A plastic electrical box on a vacuum lifter is screwed to a painted steel panel, and water and dust must not creep between them into the openings in its floor. From the floor's centre the floor measures 188 x 138 mm; blind holes 7.3 mm wide open at (±89, ±64), moulded feet 10 mm across hold the floor 2 mm off the panel, the outermost at (80, -2) and (32, 58), and an earthing slot 14 mm wide runs from y = -63 to -33 at x = 7. The seal is needed 150 times a year and stays squeezed for the lifter's life.

The feet fix the gap at 2 mm, so a soft sheet 3 mm thick is squeezed by a third. That closes small unevenness in the paint without bowing the floor between its screws. Closed-cell sponge is used, since open cells would soak up water.

The seal is a frame that follows the floor's edge, 5 mm wide. There is little room for more: the foot at the top and the earthing slot at the bottom each clear it by about 1 mm.

At the corners the blind holes would leave only 1.4 mm of a plain frame. There it widens to a 9 mm radius round each hole's centre, which keeps over 5 mm of sponge on the inner side.

A flat shape like this is cut straight from sheet by laser, with no cutting die to pay for.

The model, in build123d:

```python
"""Floor gasket. It runs round all holes in the floor."""

import math
from build123d import *

DRAFT = 1
BOX_W = 190
BOX_H = 140
BOX_BASE = 56
BOX_POSTS = (178, 128)
FLOOR_FOAM = 3
FLOOR_FOAM_W = 5
CUT = Mode.SUBTRACT


def tan(degrees):
    return math.tan(math.radians(degrees))


def grid(width, height):
    return [(i * width / 2, j * height / 2) for j in (-1, 1) for i in (-1, 1)]


width, height = (size - 2 * BOX_BASE * tan(DRAFT) for size in (BOX_W, BOX_H))
with BuildPart() as gasket:
    with BuildSketch() as frame:
        RectangleRounded(width, height, 3)
        Rectangle(width - 2 * FLOOR_FOAM_W, height - 2 * FLOOR_FOAM_W, mode=CUT)
        with Locations(*grid(*BOX_POSTS)):
            Circle(4 + FLOOR_FOAM_W)
        RectangleRounded(width, height, 3, mode=Mode.INTERSECT)
    extrude(frame.sketch, amount=FLOOR_FOAM)

result = gasket.part
```
